The rubber track of a mower is tightened by an M12 screw that pushes the front idler forward. This part takes the screw's thrust into the track frame. The frame is two 5 mm steel plates, 34 mm apart, and the screw runs midway between them. Each plate has a window 72 mm long and 54 mm high, with its lower edge 16 mm below the screw's axis. A nut on the screw bears on each side of the part, and a spanner must reach both through the windows. The track can pull the idler back with 4 kN. It all sits low down in mud. 1,000 are needed yearly.

Thrust of 4 kN has to cross from the screw to the windows' edges, so a flat plate stands across both windows and is welded to their upper and lower edges. It is cut by laser from S235.

At 53.6 mm high it drops into the 54 mm windows with 0.2 mm at each edge. Its width of 42 mm ends 1 mm short of each plate's outer face. The screw passes through a 13.5 mm hole.

Thickness follows from bending between the two edges. The screw sits 15.8 mm from one and 37.8 mm from the other, which gives 45 N m. Across the hole, 28.5 mm of width is left. At 8 mm thick the stress is 147 MPa; at 6 mm it would be 261 MPa, above the steel's yield.

The part in build123d (millimetres):

```python
"""Tension anchor. It stands across both windows, and is welded to their upper and lower edges.

It is drawn flat: +x is up on the mower, y runs across the track, and the screw's axis is z.
"""

from math import radians, sin, tan
from build123d import *

CLEARANCE = {5: 5.5, 6: 6.6, 8: 9, 10: 11, 12: 13.5}
TRACK_BELT = 12
LUG_HEIGHT = 13
IDLER_R = 95
IDLER_Z = LUG_HEIGHT + TRACK_BELT + IDLER_R
PLATE_T = 5
PLATE_GAP = 34
TENSION_WINDOW = (-462, -390, 104, 158)
ANCHOR_T = 8


def rounded(corners):
    """A face from corners (x, y) or (x, y, radius)."""
    points, ends, edges = [Vector(*c[:2]) for c in corners], [], []
    for k, point in enumerate(points):
        radius = corners[k][2] if len(corners[k]) > 2 else 0
        back, ahead = (points[k - 1] - point).normalized(), (points[(k + 1) % len(points)] - point).normalized()
        half = radians(back.get_angle(ahead)) / 2
        ends.append((point + back * radius / tan(half), point + ahead * radius / tan(half)))
        if radius:
            edges.append(Edge.make_three_point_arc(ends[k][0], point + (back + ahead).normalized() * radius * (1 / sin(half) - 1), ends[k][1]))
    edges += [Edge.make_line(ends[k - 1][1], ends[k][0]) for k in range(len(ends))]
    face = Face(Wire(edges))
    return face if face.normal_at().Z > 0 else -face


def plate(outline, thickness, holes=()):
    """A flat plate, half on each side of z = 0, with holes (x, y, d)."""
    with BuildPart() as part:
        with BuildSketch():
            add(outline)
            for x, y, d in holes:
                with Locations((x, y)):
                    Circle(d / 2, mode=Mode.SUBTRACT)
        extrude(amount=thickness / 2, both=True)
    return part.part


low, high = TENSION_WINDOW[2] - IDLER_Z + 0.2, TENSION_WINDOW[3] - IDLER_Z - 0.2
half = PLATE_GAP / 2 + PLATE_T - 1

result = plate(rounded([(low, -half, 1), (high, -half, 1), (high, half, 1), (low, half, 1)]), ANCHOR_T, [(0, 0, CLEARANCE[12])])
```
